The elbow housing of a robot arm is open at the top for assembly. Its lid must close it to IP40 and carry on the arm's painted outline. 3,000 a year.

Datum is the front edge of the flat seat, with x running back along it and z square to it. The opening is 104 mm wide, from x = 7 to 268 mm. M4 threads stand at x = 8, y = ±50 and at x = 190, y = ±57 mm. A gasket 0.8 mm thick when squeezed lies between.

The outline starts 8.2 mm above the seat at the front and rises at 12°. It then rounds down at the back on a 70 mm radius, centred at x = 217, z = -17 mm. The sides are 128 mm apart. From its ridge the top falls 2 mm at y = 55, 11 mm at 61 and 24 mm at 64. Inside, a motor's mounting plate stands 2 mm above the seat from x = 15 to 18 mm. Behind it the top of the motor rises from 1 mm to 14 mm at x = 89 mm, just before its end. The plate's slots let both move up another 2 mm to tension a belt, and the lid must clear them there too.

The outline asks for a wedge-shaped shell about 285 × 128 mm and 52 mm high. At 3,000 a year a pressure die pays for such a thin, curved piece, so it is cast in A380 and painted.

It draws straight off its seat. The rear curve is centred below the seat, so it leans inward all the way up, and the sides get 1.2° of draft. The wall is 3.4 mm thick, which leaves the motor free. As drawn, though, the front edge is solid for 13.6 mm and 7.5 to 10 mm high, about three times the wall, and is likely to cast porous. Before the die is made, the hollow must come forward until 3.4 mm is left there too, with the bosses kept round the screws.

The rim is cast with 0.5 mm to spare and milled flat for the gasket. The holes are drilled from the same side, 4.5 mm for M4.

Each screw sits in a notch that opens toward the edge of the cover, with 3.2 mm of metal under its head. The shell thickens into a boss behind each notch, so the inside stays closed.

The model, in build123d:

```python
"""Elbow cover.

The origin is the front edge of the housing's seat, and z points up from it. Here x runs forward, so the cover lies at negative x.
"""

import math
from functools import cache
from typing import NamedTuple
from build123d import *

DRAFT = math.tan(math.radians(1.2))
DIE_STOCK = 0.5
LEAD_IN = 0.5
GASKET_GAP = 0.8
MARK = 3
COVER_WALL, COVER_SEAT = 3.4, 3.2  # wall, and metal under a screw head
PITCH = {3: 0.5, 4: 0.7, 5: 0.8, 6: 1, 8: 1.25, 12: 1.75}
CLEARANCE = {3: 3.4, 4: 4.5, 5: 5.5, 6: 6.6, 8: 9}
ELBOW_TOP = 120
ELBOW_BOTTOM = -17
ELBOW_HALF = 64
ELBOW_SIDE = ((0, 0, 74), (96, ELBOW_BOTTOM - 30, -30), (260, ELBOW_BOTTOM + 40, 40), (260, ELBOW_TOP - 40, 40), (-20, ELBOW_TOP - 70, 70))
ELBOW_BAND = ((55, 2), (61, 11), (ELBOW_HALF, 24))  # z, inset: the round edge between top and side
CREASE = 193
ELBOW_SEAM_AT, ELBOW_SEAM_SLOPE = (189, 112), 12
ELBOW_COVER_SCREWS = ((-8, -50), (-8, 50), (-190, -57), (-190, 57))


def polar(radius, degrees):
    return radius * math.cos(math.radians(degrees)), radius * math.sin(math.radians(degrees))


def rect(x0, y0, x1, y1, r):
    """The outline of a rectangle with round corners."""
    return (x1 - r, y1 - r, r), (x0 + r, y1 - r, r), (x0 + r, y0 + r, r), (x1 - r, y0 + r, r)


def facing(way, *origin):
    """A plane whose normal is the named way. Its own x is X, or Y where the normal lies along X."""
    sign = 1 if way[0] == "+" else -1
    return Plane(origin, (0, 1, 0) if way[1] == "X" else (1, 0, 0), tuple(sign * (way[1] == axis) for axis in "XYZ"))


def outline(circles, inset=0.0):
    """The wire that runs counter-clockwise round a ring of circles."""
    ring = [(Vector(x, y), r - inset) for x, y, r in circles]
    normals = [math.atan2((b - a).Y, (b - a).X) - math.acos((ra - rb) / (b - a).length)
               for (a, ra), (b, rb) in zip(ring, ring[1:] + ring[:1])]
    edges = []
    for k, (centre, r) in enumerate(ring):
        enter, leave = normals[k - 1], normals[k]
        sweep = (leave - enter) % math.tau if r > 0 else -((enter - leave) % math.tau)
        ways = [Vector(math.cos(a), math.sin(a)) for a in (enter, enter + sweep / 2, leave)]
        following, following_r = ring[(k + 1) % len(ring)]
        edges.append(Edge.make_three_point_arc(*(centre + way * r for way in ways)))
        edges.append(Edge.make_line(centre + ways[2] * r, following + ways[2] * following_r))
    return Wire(edges)


def stack(circles, levels, plane=Plane.XY, smooth=False):
    """A loft of one outline through levels (z, inset)."""
    return Solid.make_loft([plane.offset(z) * outline(circles, inset) for z, inset in levels], ruled=not smooth)


def prism(circles, z0, z1, inset=0.0, plane=Plane.XY):
    return Solid.extrude(Face(plane.offset(z0) * outline(circles, inset)), plane.z_dir * (z1 - z0))


def drawn(z0, z1, inset=0.0, draft=DRAFT):
    """Levels that narrow by the draft from z0 to z1."""
    return (z0, inset), (z1, inset + draft * abs(z1 - z0))


def block(x0, x1, y0, y1, z0, z1, plane=Plane.XY):
    return plane * Solid.make_box(x1 - x0, y1 - y0, z1 - z0, Plane((x0, y0, z0)))


def rod(diameter, z0, z1, at=(0, 0), plane=Plane.XY):
    return plane * Solid.make_cylinder(diameter / 2, abs(z1 - z0), Plane((*at, min(z0, z1))))


def turned(*points):
    """A body of revolution about z, from its section as (diameter, z)."""
    return Solid.revolve(Face(Wire.make_polygon([(d / 2, 0, z) for d, z in points])), 360, Axis.Z)


def remove(*shapes):
    for shape in shapes:
        add(shape, mode=Mode.SUBTRACT)


def keep(shape):
    add(shape, mode=Mode.INTERSECT)


def scallop(spot, toward, diameter, seat, top, plane=Plane.XY):
    """The cast notch for a screw's head, open toward the edge of its cover."""
    out = Vector(*spot) + (Vector(*toward) - Vector(*spot)).normalized() * 14
    return stack(((*spot, diameter / 2), (out.X, out.Y, diameter / 2 + 1.5)), drawn(seat, top, 0, -2.5 * DRAFT), plane)


class Cut(NamedTuple):
    """One machined feature. The tool comes down the plane's normal; depth is measured below the plane, and over above it."""
    kind: str  # face, pocket, bore, seat (a bore that fits), undercut (a bore under a rim), ring, drill, sink, countersink, ream, tap, arc or mark
    note: str
    plane: Plane
    size: object
    depth: float = 0.0
    spots: tuple = ((0, 0),)
    over: float = 0.0
    cored: float = 0.0  # what is open before a bore is cut; the island that a ring leaves
    pitch: float = 0.0


def tap_drill(cut):
    """Diameter and depth of the hole under a thread."""
    pitch = cut.pitch or PITCH[cut.size]
    return round(cut.size - pitch + 0.01, 1), cut.depth + 2 * pitch


def drill_point(diameter):
    return diameter / 2 / math.tan(math.radians(59))


def cutter(cut):
    """The room that one feature takes out, about its own origin."""
    d, depth, top = cut.size, cut.depth, cut.over
    if cut.kind == "face":
        return block(d[0], d[2], d[1], d[3], 0, top)
    if cut.kind == "pocket":
        return prism(rect(*d), -depth, top)
    if cut.kind == "arc":
        radius, width, start, end = d
        with BuildSketch(Plane.XY.offset(-depth)) as slot:
            SlotArc(Edge.make_circle(radius, Plane.XY, start, end), width)
        return Solid.extrude(slot.sketch.face(), (0, 0, depth + top))
    if cut.kind == "mark":
        return prism(((0, 0, MARK / 2), (d, 0, MARK / 2)), -depth, top)
    if cut.kind == "ring":
        return turned((cut.cored, top), (d, top), (d, -depth), (cut.cored, -depth))
    if cut.kind in ("bore", "undercut", "sink"):
        return rod(d, -depth, top)
    if cut.kind == "seat":
        return turned((0, 0), (d + 2 * LEAD_IN, 0), (d, -LEAD_IN), (d, -depth), (0, -depth))
    if cut.kind == "countersink":
        return turned((0, 0), (d, 0), (0, -d / 2))
    if cut.kind == "drill":
        return turned((0, top), (d, top), (d, -depth), (0, -depth - drill_point(d)))
    core, deep = tap_drill(cut) if cut.kind == "tap" else (d - 0.2, depth + 1)
    return turned((0, top), (d, top), (d, -depth), (core, -depth), (core, -deep), (0, -deep - drill_point(core)))


def machine(cuts):
    """Takes the features out of the piece that is being built, one after the other."""
    for cut in cuts:
        tool = cutter(cut)
        add([cut.plane.location * Pos(*spot) * tool for spot in cut.spots], mode=Mode.SUBTRACT)


ELBOW_SEAM = Plane((*ELBOW_SEAM_AT, 0), (*polar(1, ELBOW_SEAM_SLOPE), 0), (*polar(1, 90 + ELBOW_SEAM_SLOPE), 0))


def cover_blank(outside, inside, spots, toward, seam, notch=9):
    """A die-cast cover: a shell with a notch, and a boss behind it, for each screw."""
    side = math.copysign(1, seam)
    with BuildPart() as room:
        add(inside)
        remove([scallop(spot, way, notch + 5, seam - side * 2, seam + side * 70) for spot, way in zip(spots, toward)])
    with BuildPart() as cover:
        add(outside)
        remove(room.part)
        remove([scallop(spot, way, notch, seam + side * (GASKET_GAP + COVER_SEAT), seam + side * 70) for spot, way in zip(spots, toward)])
    return cover.part


RIM = GASKET_GAP - DIE_STOCK  # a cover's cast rim, above the seam


@cache
def elbow_skin(inset=0.0):
    """The housing's outside in its own side view, x forward and y up: a round edge, swept round the side outline and cut off at x = CREASE."""
    path, top = outline(ELBOW_SIDE, ELBOW_BAND[2][1] + inset), ELBOW_TOP - inset
    left, right = ([Vector(ELBOW_SIDE[3][0], top - drop, side * (z - inset)) for z, drop in ELBOW_BAND] for side in (1, -1))
    ridge = Vector(ELBOW_SIDE[3][0], top, 0)
    edge = Wire([Edge.make_three_point_arc(*left[::-1]), Edge.make_line(left[0], ridge), Edge.make_line(ridge, right[0]),
                 Edge.make_three_point_arc(*right), Edge.make_line(right[2], left[2])])
    with BuildPart() as skin:
        sweep(Face(edge), path)
        extrude(Face(path), ELBOW_HALF - inset, both=True)
        split(bisect_by=Plane.YZ.offset(CREASE), keep=Keep.BOTTOM)
    return skin.part


@cache
def elbow_cover_blank():
    """A wedge, drawn on its seam."""
    bodies = []
    for wall, start in ((0, RIM), (COVER_WALL, -1)):
        with BuildPart() as body:
            add(ELBOW_SEAM.to_local_coords(elbow_skin(wall)))
            keep(stack(rect(-320, 0.1 - ELBOW_HALF, -0.5 - 3 * wall, ELBOW_HALF - 0.1, 6), drawn(start, 90, wall)))
        bodies.append(body.part)
    return cover_blank(*bodies, ELBOW_COVER_SCREWS, [(x + 10 * (x > -20), 1.2 * y) for x, y in ELBOW_COVER_SCREWS], 0)


def elbow_cover_cuts():
    rim = facing("-Z", 0, 0, GASKET_GAP)
    return [Cut("face", "gasket face", rim, (-290, -66, 2, 66), over=DIE_STOCK),
            Cut("drill", "clearance for M4", rim, CLEARANCE[4], COVER_SEAT + 1, ELBOW_COVER_SCREWS)]


@cache
def make_elbow_cover():
    with BuildPart() as cover:
        add(elbow_cover_blank())
        machine(elbow_cover_cuts())
    return cover.part


result = make_elbow_cover()
```
